- A hard spot in the rear end of an aluminium slide table, for a cushioned steel stop to strike on each return.
- Datum: the table's rear face and the strike axis, which is square to it. The struck face lies flush.
- Aluminium around it: 4.8 mm below the axis, 7.5 above, at least 7 to each side, but only 4.9 beyond a depth of 8.5; free depth 13 before the next hole.
- The seat can be machined to suit.
- Blow: up to about 800 N peak, straight along the axis, many times a shift.
- It must not work loose or sink in.
- Indoor air, −20 to 70 °C.
- 3,000 a year.

Repeated blows would dent bare aluminium, so the stud is C45, turned, hardened to 45 HRC and nickel plated.

The head is 7.9 mm across and 3 thick, which leaves 0.8 mm of aluminium under its 8 mm seat. A 4.9 mm shank, 6 long, keeps it square and gives the adhesive something to hold.

The blow goes through the shoulder under the head, not through the glue. That ring has about 24 mm² of contact, so 800 N presses the aluminium with 33 MPa, well below yield. The hole is deeper than the shank, which makes sure that the shoulder seats first. Shank and head are 0.1 mm under their holes for the adhesive, and the two outer ends have 0.3 mm chamfers.

The part in CadQuery (millimetres):

```python
"""Anvil. z = 0 is the end of its shank, which is bonded into the table; blows go through the seat of its head."""

import cadquery as cq

EDGE = 0.3  # broken edges, here and at the mouth of the shank's hole in the table
ANVIL_D = 8
ANVIL_HEAD_L, ANVIL_SHANK_D, ANVIL_SHANK_L, ANVIL_PLAY = 3, 5, 6, 0.1

anvil = (
    cq.Workplane("XY")
    .circle((ANVIL_SHANK_D - ANVIL_PLAY) / 2)
    .extrude(ANVIL_SHANK_L)
    .faces("<Z")
    .chamfer(EDGE)
    .union(
        cq.Workplane("XY", origin=(0, 0, ANVIL_SHANK_L))
        .circle((ANVIL_D - ANVIL_PLAY) / 2)
        .extrude(ANVIL_HEAD_L)
        .faces(">Z")
        .chamfer(EDGE)
    )
)

result = anvil
```
